The hood over an injection unit is open at its rear, and this part closes it. Take lengths from the rear end of the sled and heights from the screw's axis.

The sled's deck is at −300, with M6 threads 20 mm ahead of its end and 80 mm either side of the middle. A bar along the hood's ridge has its underside at +296; two M5 screws come down through it, 450 mm behind the sled's end and 20 mm either side, and take nuts under the sheet. The hood's half-width is 320 mm at height +308, 470 from +150 to −70, 400 at −182, and 332 from −260 down. Its rear edge lies at 515, 460, 384, 345 and 170 mm for heights +308, +150, −70, −182 and −260. A motor inside ends at 335 mm, within 80 mm of axis height. The whole unit moves. 60 a year.

The hood's rear edge slopes, so the closing sheet follows it a little inside, where the edge hides its outline. One 2 mm DC01 sheet with three folds does this: a 70 mm flange under the ridge bar, a steep back, a flatter lower slope, and a 100 mm flange running onto the deck. It is laser-cut, folded and powder coated.

On the sheet's inner face, its sides keep about 7 mm or more inside the hood's outline, measured across; on the outer face of the lower slope, which lies 1.8 mm lower, this falls to about 5 mm. That leaves about 2 to 8 mm to the hood's inner face. The hood halves can then be fitted and removed sideways without scraping. The width follows from that: 646 mm at the top, 926 at the widest and 650 at the deck.

The steep part passes about 35 mm behind the motor. Two M5 and two M6 screws fix the sheet, and it joins the ridge bar's free end to the sled, so the bar doesn't hang on its front supports alone.

CAD program (CadQuery, mm):

```python
"""Tail plate."""

import math
import cadquery as cq

SIDES = (-1, 1)  # operator's side, far side
CLEAR = {3: 3.4, 4: 4.5, 5: 5.5, 6: 6.6, 8: 9, 10: 11, 12: 13.5, 16: 17.5, 20: 22}  # ISO 273
RAIL = {45: dict(top=60)}  # ISO 12090-1 profile rails and their narrow blocks; only the height of size 45 is used here
SHEET = 2
BEND = 2
AXIS_Z = 1450
BED_TOP = 1025
BED_SEAT_T = 25
CARRIAGE_RAIL_Z = BED_TOP + BED_SEAT_T
SLED_X, SLED_W, SLED_T = (1170, 2700), 660, 40
SLED_Z = CARRIAGE_RAIL_Z + RAIL[45]["top"]
DECK = SLED_Z + SLED_T - AXIS_Z
FRONT_X = SLED_X[0]
WALL_TOP = 296
SPINE_X = (FRONT_X, 3190)
SKIRT_Y = SLED_W / 2 + SHEET
REAR_HOOD = ((1, 308), (320, 308), (470, 150), (470, -70), (400, -182), (SKIRT_Y, -260), (SKIRT_Y, -365))


def bend_section(centre, a, b, t, radius=BEND):
    """The section of a bend about centre, from direction a to direction b."""
    mid = (a + b).normalized()

    def at(v, r):
        p = centre + v * r
        return p.x, p.z

    return (
        cq.Workplane("XZ")
        .moveTo(*at(a, radius))
        .threePointArc(at(mid, radius), at(b, radius))
        .lineTo(*at(b, radius + t))
        .threePointArc(at(mid, radius + t), at(a, radius + t))
        .close()
    )


def folded(path, spans, t=SHEET, r=BEND):
    """Sheet on the left of a path in XZ that only turns right. spans: its half width at each point of the path."""
    path = [cq.Vector(x, 0, z) for x, z in path]
    ways = [(b - a).normalized() for a, b in zip(path, path[1:])]
    lefts = [w.cross(cq.Vector(0, 1, 0)) for w in ways]
    turns = [0, *(a.getAngle(b) for a, b in zip(ways, ways[1:])), 0]
    backs = [r * math.tan(turn / 2) for turn in turns]
    sheet = cq.Workplane("XZ")
    for k, (way, left) in enumerate(zip(ways, lefts)):
        a, b = path[k] + way * backs[k], path[k + 1] - way * backs[k + 1]
        length, first, last = (b - a).Length, spans[k], spans[k + 1]
        leg = (
            cq.Workplane(cq.Plane(origin=a, xDir=way, normal=left))
            .polyline([(0, -first), (length, -last), (length, last), (0, first)])
            .close()
            .extrude(t)
        )
        sheet = leg if k == 0 else sheet.union(leg)
        if turns[k + 1] > 1e-6:
            bend = bend_section(b - left * r, left, lefts[k + 1], t, r).extrude(last, both=True)
            sheet = sheet.union(bend)
    return sheet


top, knee, foot, x0 = (3200, WALL_TOP - SHEET), (3035, REAR_HOOD[4][1]), (2760, DECK + SHEET), SLED_X[1]
on = lambda a, b, z: (a[0] + (b[0] - a[0]) * (z - a[1]) / (b[1] - a[1]), z)
path = [(top[0] - 70, top[1]), top, on(top, knee, REAR_HOOD[2][1]), on(top, knee, REAR_HOOD[3][1]), knee, on(knee, foot, REAR_HOOD[5][1]), foot, (x0 - 40, foot[1])]
widths = [REAR_HOOD[1][0] + 10, REAR_HOOD[1][0] + 10, *(y for y, _ in REAR_HOOD[2:]), SKIRT_Y]

plate = folded([(x - x0, z) for x, z in path], [w - 7 for w in widths])
plate = plate.cut(
    cq.Workplane("XY", origin=(SPINE_X[1] - 40 - x0, 0, WALL_TOP))
    .pushPoints([(0, s * 20) for s in SIDES])
    .circle(CLEAR[5] / 2)
    .extrude(-SHEET)
)
plate = plate.cut(
    cq.Workplane("XY", origin=(-20, 0, DECK))
    .pushPoints([(0, s * 80) for s in SIDES])
    .circle(CLEAR[6] / 2)
    .extrude(SHEET)
)

result = plate
```
